Needed: 100 stub axles a year. Each joins a robot's wheel to its motor and carries the wheel's outboard end in a bearing.

Datum: the motor's rotor face, z outboard; in mm.

- Rotor: a centring recess 6 across and 2 deep, and four M3 threads on a 19 circle.
- Wheel hub: inner face at z 2, centred by a 10.0 hole through its 5 mm floor. The same four screws pass through hub and axle, on metal sleeves 5.05 across that stand at z 2. Each clamps with about 1000 N.
- Bearing: 8 bore, from z 11.2 to 16.2. Its inner ring is 10.6 outside, and nothing else of it may be touched.
- An M4 × 8 screw with a 12 × 1 washer holds the inner ring from outboard at 1.2 N m.
- Load: up to 145 N across the axis at the bearing's middle, z 13.7, turning at up to 600 rpm.

The axle is a cantilever with its load 13.7 mm from the rotor. Turned from 6061-T6, a post of 9.9 mm is ample: where it leaves the flange, 145 N × 11.7 mm over 95 mm³ is 18 MPa.

A flange of 25 × 2 mm spreads the moment over the rotor. It has four 3.3 mm holes, and the sleeves stand on it, so the screws clamp metal to metal. A 5.97 mm spigot, 1.5 mm long, centres the axle in the rotor without reaching the bottom of the recess.

The post also pilots the hub's 10 mm hole. It ends in a shoulder at z 11.2 that touches only the bearing's inner ring. The journal is 7.99 mm and stops at z 15.7, 0.5 mm short of the bearing's face, so the washer always clamps the ring.

Journal, post, flange and M4 thread are cut in one chucking, which keeps them concentric. The spigot follows in a second.

The model, in CadQuery:

```python
"""Wheel axle. Origin on the rotor's face. It carries the wheel's load to the F688 bearing in the outer link."""

import cadquery as cq

FRONT, REAR = 1, -1
M4_TAP_DRILL, M4_THREAD_L, M4_DRILL_L = 3.3, 9, 10.5
LEAD_IN = 0.3
BEARING_BORE = 8
BEARING_W = 5
RING_FLANGE_T = 1.1
JOURNAL_D = BEARING_BORE - 0.01
HORN_TOP = 17
LUG_Y = {FRONT: 63, REAR: 47}  # the rear servos stand further in, so that the wheel runs between the lower links
UPPER_T, HORN_POCKET = 6.5, 2
UPPER_Z = HORN_TOP - HORN_POCKET
KNEE_BOSS_L, COLLAR_T = 11.5, 1
KNEE_Y = {FRONT: LUG_Y[FRONT] + UPPER_Z + UPPER_T, REAR: LUG_Y[REAR] + UPPER_Z}  # the upper links' joint faces
OUTER_Y = KNEE_Y[FRONT] + COLLAR_T + KNEE_BOSS_L
MOTOR_Y = KNEE_Y[REAR] - COLLAR_T - RING_FLANGE_T
CLAMP_GAP = 0.5  # a journal ends short of its bearing's face
MOTOR_L = 22
ROTOR_CIRCLE = 19
SPIGOT_D = 6
SPIGOT_L = 1.5
HUB_PILOT = 10  # reamed
AXLE_FLANGE_D, AXLE_FLANGE_T, AXLE_POST_D = 25, 2, HUB_PILOT - 0.1
ROTOR_Y = MOTOR_Y + MOTOR_L
AXLE_Y = OUTER_Y + RING_FLANGE_T  # the outboard face of its bearing
AXLE_POST_L = AXLE_Y - BEARING_W - ROTOR_Y
AXLE_L = AXLE_POST_L + BEARING_W - CLAMP_GAP
AXLE_SPIGOT_D, AXLE_HOLE = SPIGOT_D - 0.03, 3.3

axle = (
    cq.Workplane("XY", origin=(0, 0, -SPIGOT_L))
    .circle(AXLE_SPIGOT_D / 2)
    .extrude(SPIGOT_L)
    .faces(">Z")
    .workplane()
    .circle(AXLE_FLANGE_D / 2)
    .extrude(AXLE_FLANGE_T)
    .faces(">Z")
    .workplane()
    .circle(AXLE_POST_D / 2)
    .extrude(AXLE_POST_L - AXLE_FLANGE_T)
    .faces(">Z")
    .workplane()
    .circle(JOURNAL_D / 2)
    .extrude(AXLE_L - AXLE_POST_L)
    .faces("<Z or >Z")
    .edges()
    .chamfer(LEAD_IN)
    .faces(">Z")
    .workplane()
    .cboreHole(M4_TAP_DRILL, 4, M4_THREAD_L, M4_DRILL_L)  # M4
    .faces("<Z")
    .workplane()
    .polarArray(ROTOR_CIRCLE / 2, 0, 360, 4)
    .hole(AXLE_HOLE)
)

result = axle
```
